A hand-sized sanding head must draw its own dust through the pad, using the shaft that already turns. Design the impeller.

Datum: the lower face of the steel counterweight on that shaft; plus runs toward the pad.
- Counterweight: 64 mm across, up to 12,000 rpm. At its lower face, one side is cut away from 9 mm beyond the axis; the round edge that is left is 5.2 mm high. Two M3 threads lie opposite each other on a 52 mm circle, on a line through the axis and parallel to the cut.
- The pad's hub, 36 mm across, rises inside the impeller to +1 and orbits 1.25 mm off the axis.
- Dust arrives round that hub, through a 55 mm opening at +8.
- Fixed wall round the impeller: 79 mm across up to +1, then a cone down to 62 mm at +8.
- Outlet: in the chamber's side, at -11.
- It must not upset the head's balance.
- Fine wood dust.
- Three heads in each machine, 900 a year.

At 12,000 rpm, balance comes first: the impeller has to be centred by its own shape, not by two screws. A rim 3 mm high reaches over the counterweight's edge with 0.2 mm of play. That edge runs round more than half a turn, so it centres the impeller.

It is 70 mm across. Dust on its way to the outlet first passes between the disc's upper edge and the cone, which are 1.7 mm apart, and then has 4.5 mm to the chamber wall. Round the whole edge the narrow place has about 380 mm², twice the area of the 15 mm outlet, so it is wide enough for fine dust. The rim runs at 44 m/s, so the stress in it is about 1360 x 44² = 2.6 MPa, small for glass-filled PA6.

The 42 mm eye clears the orbiting hub by 1.75 mm. Twelve straight radial blades, 1.6 mm thick and 4.5 mm high, stand on a 2.5 mm disc. Over the last 6 mm they slope down to 0.5 mm, to follow the cone outside. The two countersunk screws lie between blades.

At 900 a year moulding is right. The blades taper and have no undercut, so a plain two-part mould, parted under the disc, releases them.

Where the counterweight is cut away, only the impeller itself can close the eye from below. Without a floor there, about 88 mm² stays open beside the hub, half the area of the outlet, and blown air runs back through it instead of drawing at the pad. So the disc has a floor on that side, 1 mm thick, from 0 to -1, that starts 9.5 mm beyond the axis and reaches out to a radius of 23 mm. It clears the hub by 1 mm and the counterweight's cut by 0.5 mm; that slit leaves 19 mm² open, about a tenth of the outlet. To balance the floor, 38° of the rim is left out in the middle of that side, where there is no edge for it to sit on: 0.55 g at 15 mm from the axis against 0.25 g at 33 mm, about 8.3 g mm each. Neither floor nor gap makes an undercut.

CAD program (CadQuery, mm):

```python
"""Dust fan. Its rim centres it on the counterweight, whose lower face lies at z = 115; +z runs toward the pad"""

import math
import cadquery as cq

SUNK = 0.4  # countersunk heads lie this far under the disc's face
CLEARANCE = {2.5: 2.9, 3: 3.4, 4: 4.5, 5: 5.5, 6: 6.6, 8: 9, 10: 11}
SUNK_HEAD = 2.24  # ISO 10642: head over thread
ADAPTER_LENGTH = 48
SANDER_LENGTH = 44
MOULD_DRAFT = 0.6
FAN_D, FAN_EYE, FAN_DISC, FAN_RIM, FAN_PCD, FAN_BLADES, FAN_BLADE = 70, 42, 2.5, 3, 52, 12, (1.6, 4.5)  # blade: thick, high
FAN_FLOOR, FAN_GAP = (9.5, 23, 1), 38  # floor: its start beyond the axis, radius, thickness; gap in the rim, in degrees
WEIGHT_R = 32
WEIGHT_THICK = 18
WEIGHT_GAP = 5
Z_SKIRT = ADAPTER_LENGTH + SANDER_LENGTH
Z_WEIGHT = Z_SKIRT + WEIGHT_GAP
Z_FAN = Z_WEIGHT + WEIGHT_THICK


def polar(radius, angle):
    return (radius * math.cos(math.radians(angle)), radius * math.sin(math.radians(angle)))


def turned(section):
    """A half section revolved about z."""
    return cq.Workplane("XZ").polyline(section).close().revolve(360, (0, 0, 0), (0, 1, 0))


FAN_SCREW = 3

eye, tip, seat, root, (thick, high) = FAN_EYE / 2, FAN_D / 2, WEIGHT_R + 0.2, Z_FAN + FAN_DISC, FAN_BLADE
disc = (
    turned([(eye, Z_FAN), (seat, Z_FAN), (seat, Z_FAN - FAN_RIM), (tip, Z_FAN - FAN_RIM), (tip, root), (eye, root)])
    .faces(">Z")
    .workplane(origin=(0, 0, root))
    .polarArray(FAN_PCD / 2, 90, 360, 2)
    .cskHole(CLEARANCE[FAN_SCREW], SUNK_HEAD * FAN_SCREW + 2 * SUNK, 90)
)
sweep = turned([(eye, root), (tip, root), (tip, root + 0.5), (tip - 6, root + high), (eye, root + high)])
blades = (
    cq.Workplane("XY", origin=(0, 0, root))
    .polarArray((eye + tip) / 2, 180 / FAN_BLADES, 360, FAN_BLADES)
    .rect(tip - eye + 2, thick)
    .extrude(high, taper=2 * MOULD_DRAFT)
    .intersect(sweep)
)

# gap in the rim, which balances the floor
gap = (
    cq.Workplane("XY", origin=(0, 0, Z_FAN))
    .polyline([(0, 0), polar(2 * tip, -FAN_GAP / 2), polar(2 * tip, FAN_GAP / 2)])
    .close()
    .extrude(-FAN_RIM)
)

# closes the eye toward +x, where the counterweight is cut away
start, reach, floor = FAN_FLOOR
half = math.sqrt(reach**2 - start**2)
eye_floor = (
    cq.Workplane("XY", origin=(0, 0, Z_FAN))
    .moveTo(start, -half)
    .threePointArc((reach, 0), (start, half))
    .close()
    .extrude(-floor)
)

result = disc.union(blades).cut(gap).union(eye_floor)
```
